The lifter's vacuum is switched by a sleeve that the operator slides along a fixed core, this part. One end leads to the vacuum tank, the other to the suction pads.

From its middle, plus toward the pads:

- Two uprights hold it, 9.5 mm thick, bores 18 mm, inner faces at -49 and +49.
- The sleeve's bore is 20 mm. With the vacuum on, its O-rings (19.5 x 2.65, in grooves 24.2 mm across) stand at -14, +12.5 and +18.5, a chamber spans -10.5 to +9, and a vent opens from +22 on.
- To release, the sleeve moves 14 mm toward the tank.

On, tank and pads are joined. Released, the tank is shut and the pads vented. Each end takes a G1/4 fitting for tube of 6.5 mm bore, and the core must not throttle it.

The tank holds up to -80 kPa. Grit is about, and the O-rings must last. 300 a year.

Two blind bores of 11.8 mm, one from each end, bring tank and pads to the middle. They stop 10 mm apart, or 2.9 mm between the drill points, and that wall separates the two sides. Each bore starts with the G1/4 thread.

A ring of eight 2.5 mm holes leaves each bore at 8 mm from the middle. With the vacuum on, both rings open into the sleeve's chamber. After the 14 mm stroke two O-rings stand between them, and the pads' ring meets the vent. Eight holes give 39 mm², more than the tube's 33 mm².

In use or assembly, O-rings slide over both rings of holes. Each therefore lies in a waist of 18.5 mm with sloping sides, so no rubber meets a hole's edge.

A cone at each shoulder leads the O-rings on. In their grooves they are only 24.2 - 2 x 2.65 = 18.9 mm inside, so each cone starts at 18.5 mm and runs over 2 mm. A cone only 0.3 mm deep would start at 19.25 mm, and in assembly the rubber would meet a sharp edge that stands 0.18 mm too high and can nick it. The shoulder still has 0.25 mm all round to bear on its upright.

The spool is turned from aluminium. Its 19.85 mm lands are ground and hard anodised against grit. Ends of 17.85 mm sit in the uprights, and the shoulders, 98 mm apart, locate it.

The part in OpenSCAD (millimetres):

```openscad
// Valve spool. The tank is at -z and the pads at +z, with a wall between.

$fn = 96;
eps = 0.01;

PLATE_10 = 9.53;
G14 = 13.16;  // ISO 228 G1/4
PITCH = 1.337;
CORE = round((G14 - PITCH) * 10) / 10;  // tap drill
POINT = 0.3;
PORT_DEPTH = 12.5;
SIDES = [-1, 1];
SPOOL_D = 20;
SPOOL_SPAN = 98;
SPOOL_END_D = 18;
SPOOL_PLAY = 0.15;
SPOOL_HALF = SPOOL_SPAN / 2 + PLATE_10;
SPOOL_WALL = 10;
SPOOL_HOLE = 2.5;
SPOOL_HOLES = 8;
SPOOL_HOLES_AT = 8;
// the holes open into waists, so that no O-ring meets their edges
WAIST_D = 18.5;
WAIST_W = 3;
WAIST_RAMP = 1.8;
// the cones at the shoulders start narrower than the O-rings, which are 18.9 inside
CONE_D = 18.5;
CONE_LENGTH = 2;
CHAMFER = 0.3;

land = (SPOOL_D - SPOOL_PLAY) / 2;
floor_half = WAIST_W / 2;
end_r = (SPOOL_END_D - SPOOL_PLAY) / 2;

// The outside of the upper half, as corners [r, z]
module outline() {
    polygon([
        [0, 0],
        [land, 0],
        [land, SPOOL_HOLES_AT - floor_half - WAIST_RAMP],
        [WAIST_D / 2, SPOOL_HOLES_AT - floor_half],
        [WAIST_D / 2, SPOOL_HOLES_AT + floor_half],
        [land, SPOOL_HOLES_AT + floor_half + WAIST_RAMP],
        // a cone at each shoulder, to lead the O-rings on
        [land, SPOOL_SPAN / 2 - CONE_LENGTH],
        [CONE_D / 2, SPOOL_SPAN / 2],
        [end_r, SPOOL_SPAN / 2],
        [end_r, SPOOL_HALF - CHAMFER],
        [end_r - CHAMFER, SPOOL_HALF],
        [0, SPOOL_HALF]
    ]);
}

// A hole that ends in the drill's point, widened for the port's thread
module bore() {
    polygon([
        [-eps, SPOOL_WALL / 2 - POINT * CORE],
        [0, SPOOL_WALL / 2 - POINT * CORE],
        [CORE / 2, SPOOL_WALL / 2],
        [CORE / 2, SPOOL_HALF - PORT_DEPTH],
        [G14 / 2, SPOOL_HALF - PORT_DEPTH],
        [G14 / 2, SPOOL_HALF + eps],
        [-eps, SPOOL_HALF + eps]
    ]);
}

module half_section() {
    difference() {
        outline();
        bore();
    }
}

difference() {
    rotate_extrude() {
        half_section();
        mirror([0, 1]) half_section();
    }
    for (s = SIDES, i = [0 : SPOOL_HOLES - 1])
        rotate([0, 0, i * 360 / SPOOL_HOLES])
            translate([WAIST_D / 2, 0, s * SPOOL_HOLES_AT])
                rotate([0, 90, 0])
                    cylinder(h = WAIST_D / 2, d = SPOOL_HOLE, center = true);
}
```
